- An engine sits on a steel bed that overhangs the back of a gearbox. Two upright gussets prop the bed, and this part joins them to the gearbox.
- Datum: the gearbox's flat back face, its centreline, and the height of its two M10 threads. These are at 22 mm either side and 21 mm deep.
- The face ends 55 mm above the threads.
- The gussets are 5 mm thick, centred 46.5 mm either side. Their front edges stand 8 mm behind the face, and run from 12 mm below the threads to the bed, 73 mm above.
- Engine and bed weigh about 20 kg, centred 50 mm behind the face. Allow three times that for shocks, and vibration at 60 Hz.
- The engine unit must unbolt from the gearbox.
- 120 a year.

Shock load gives 20 × 9.81 × 3 × 0.05 = 29.4 N m. Over the roughly 60 mm between bed and foot that is a push of 490 N against the gearbox. Strength is easy; the joint has to be stiff, because the engine shakes it at 60 Hz.

A flat plate does this: 107 × 63 × 8 mm, laser-cut from S235, which welds readily to the gussets.

- It reaches 4.5 mm past each gusset's outer face and 5 mm below its lower end, which leaves a ledge for the fillet welds.
- Its top stops 46 mm above the threads, so it stays on the gearbox's face.
- Two 11 mm holes take M10 bolts. There are 22 mm from each bolt's centre to the nearest gusset, enough for a socket.

The model, in OpenSCAD:

```openscad
// Gusset foot.
//
// The gearbox's back face is at x = 590, its centreline at y = 0 and its two threads at z = 172; x runs to the rear, z up.

$fn = 96;

eps = 0.01;

clear_10 = 11;
case_back = 590;
gusset_y = 46.5;
gusset_z = 155;
gusset_foot_t = 8;
gusset_bolts = [for (y = [-22, 22]) [y, 172]];

foot_y = gusset_y + 7;
foot_top = 218;
corner_r = 4;

// A rectangle from (u0, v0) to (u1, v1) with rounded corners.
module rectangle(u0, u1, v0, v1, r) {
    translate([u0 + r, v0 + r])
        offset(r = r)
            square([u1 - u0 - 2 * r, v1 - v0 - 2 * r]);
}

// Extrudes a (y, z) profile along x, from a to b.
module prism_x(a, b) {
    translate([a, 0, 0])
        rotate([90, 0, 90])
            linear_extrude(height = b - a)
                children();
}

difference() {
    prism_x(case_back, case_back + gusset_foot_t)
        rectangle(-foot_y, foot_y, gusset_z, foot_top, corner_r);

    prism_x(case_back - eps, case_back + gusset_foot_t + eps)
        for (s = gusset_bolts)
            translate(s)
                circle(d = clear_10);
}
```
